In a robot joint, a crossed roller bearing with a 90 mm outer ring must be held in its case, and the grease behind it kept in. With the outer ring's front face as zero, the case ends 1.85 mm in front of it, is 110 mm across there, and has eight M4 threads on a 99 mm circle and a corner for an O-ring of 1 mm cord round the 90 mm bore. The outer ring's face starts at 74.7 mm diameter; inside 73.7 mm the inner ring turns. A 70 mm output flange turns in the middle, for which a 70 × 78 × 5 lip seal is chosen. Other turning parts begin 6.5 mm in front of zero and leave 112 mm across. The joint tilts the bearing with up to 120 N m, indoors. We need 300 a year.

One ring can do both jobs, clamping the bearing and carrying the seal. It is turned from 6061, with eight countersunk holes so that no head stands into the turning parts. Overall it is 6 mm thick, which leaves 0.5 mm in front.

A spigot 2 mm long enters the 90 mm bore and presses on the outer ring. The flange then stands 0.15 mm off the case, so the screws load the bearing and not the case. The same flange squeezes the O-ring.

The inner edge is at 75.2 mm, clear of the turning inner ring. A 1 mm ledge there backs the seal in its 78 mm seat. Tilt puts 4 × 120 / (8 × 0.099) = 0.6 kN on the worst screw, little for an M4.

CAD program (CadQuery, mm):

```python
"""Heavy bearing retainer. The outer ring's front face, zero in the brief, lies at z = -104 here, and the front looks toward -z."""

import cadquery as cq

CLEAR = 4.5
SUNK = 8.96  # ISO 10642
PLAY = 0.02
LEAD, EDGE = 0.5, 0.3  # a lead-in chamfer, a broken edge
RETAINER_SPIGOT = 2

od, pitch = 90, 74.2
face, flange = -112, 8
seal_d, seal_t = 78, 5
ring_r = 55
bolt_circle_r, bolt_count = 49.5, 8

z = face + flange  # the bearing's outer side
retainer_back = z - RETAINER_SPIGOT
retainer_face = z - seal_t - 1

seal_r, floor, bore = seal_d / 2, retainer_face + seal_t, pitch / 2 + 0.5
spigot_r = od / 2 - PLAY

retainer = (
    cq.Workplane("XZ")
    .polyline([
        (seal_r, retainer_face + LEAD),
        (seal_r + LEAD, retainer_face),
        (ring_r - EDGE, retainer_face),
        (ring_r, retainer_face + EDGE),
        (ring_r, retainer_back),
        (spigot_r, retainer_back),
        (spigot_r, z - LEAD),
        (spigot_r - LEAD, z),
        (bore, z),
        (bore, floor),
        (seal_r, floor),
    ])
    .close()
    .revolve(360, (0, 0), (0, 1))
    .faces("<Z")
    .workplane(origin=(0, 0, retainer_face))
    .polarArray(bolt_circle_r, 0, 360, bolt_count)
    .cskHole(CLEAR, SUNK, 90)
)

result = retainer
```
